An armrest on our training chair is a bent 22 x 2 mm steel tube with two legs. Each leg needs a foot that joins it to the outside of the seat rail, a 40 mm high square tube.

Take the M8 bolt that holds the foot as datum; it crosses the rail at mid-height and has a 14 mm button head on the outside. The leg's centreline runs 5 mm outside the rail's face. The front leg leans 30° and the rear leg 7°, both in the plane of that face, and one foot must suit both. The tube ends 38 mm above the bolt, measured along the leg. A foam hose covers the joint.

A patient pushing up can put 590 N on one leg. We need 2,400 a year.

The rail's face lies only 5 mm from the centreline, so a tube would have to be cut open to sit on it. The foot is therefore solid: 22 mm bar in weldable S355, turned and then milled. Above the joint a 17.7 mm spigot enters the tube's 18 mm bore by 20 mm and lines it up for welding. The outsides are flush, so the hose slides over.

A flat 5 mm from the centreline bears on the rail. At 30° of lean, the edge of this flat crosses the rail's top corner about 29 mm up. The flat runs to 32 mm with a 3 mm corner radius, so it is still true at 29 mm and the same foot fits both legs.

The bolt hole is 9 mm. A 16 mm seat, sunk 2 mm, gives the button head a level face on round bar, and leaves 14 mm of solid steel to clamp. The foot ends 18 mm below the bolt.

CAD program (OpenSCAD, mm):

```openscad
/* Armrest plug. */

$fn = 96;

TUBE = 40;
CORNER = 3;
PIPE = 22;
WALL = 2; // of the armrest tube
M8_CLEAR = 9;
SLIP = 0.3; // play of a turned spigot in a raw tube
// each solid end plug lies on the rail with a milled flat
ARMREST_FLAT = 5;
ARMREST_FLAT_TO = 32;
ARMREST_END = -18;
// the tube is welded on under the foam
ARMREST_FROM = [38, 38];
ARMREST_SPIGOT = 20;
// seat of the bolt's head
SPOT_D = 16;
SPOT_DEEP = 2;
CHAMFER = 1;
eps = 0.01;

module armrest_plug_blank() {
    r = PIPE / 2;
    spigot_r = (PIPE - 2 * WALL - SLIP) / 2;
    top = ARMREST_FROM[0] + ARMREST_SPIGOT;
    rotate_extrude()
        polygon([
            [0, ARMREST_END],
            [r - CHAMFER, ARMREST_END],
            [r, ARMREST_END + CHAMFER],
            [r, ARMREST_FROM[0]],
            [spigot_r, ARMREST_FROM[0]],
            [spigot_r, top - CHAMFER],
            [spigot_r - CHAMFER, top],
            [0, top]
        ]);
}

module flat() {
    rotate([90, 0, 90])
        linear_extrude(2 * PIPE, center = true)
            translate([ARMREST_FLAT + PIPE / 2, ARMREST_FLAT_TO - TUBE])
                offset(r = CORNER)
                    square([PIPE - 2 * CORNER, 2 * TUBE - 2 * CORNER], center = true);
}

module bolt_hole() {
    translate([0, -PIPE / 2, 0])
        rotate([-90, 0, 0])
            translate([0, 0, -eps]) {
                cylinder(d = M8_CLEAR, h = PIPE + 2 * eps);
                cylinder(d = SPOT_D, h = SPOT_DEEP + eps);
            }
}

module plug() {
    difference() {
        armrest_plug_blank();
        flat();
        bolt_hole();
    }
}

plug();
```
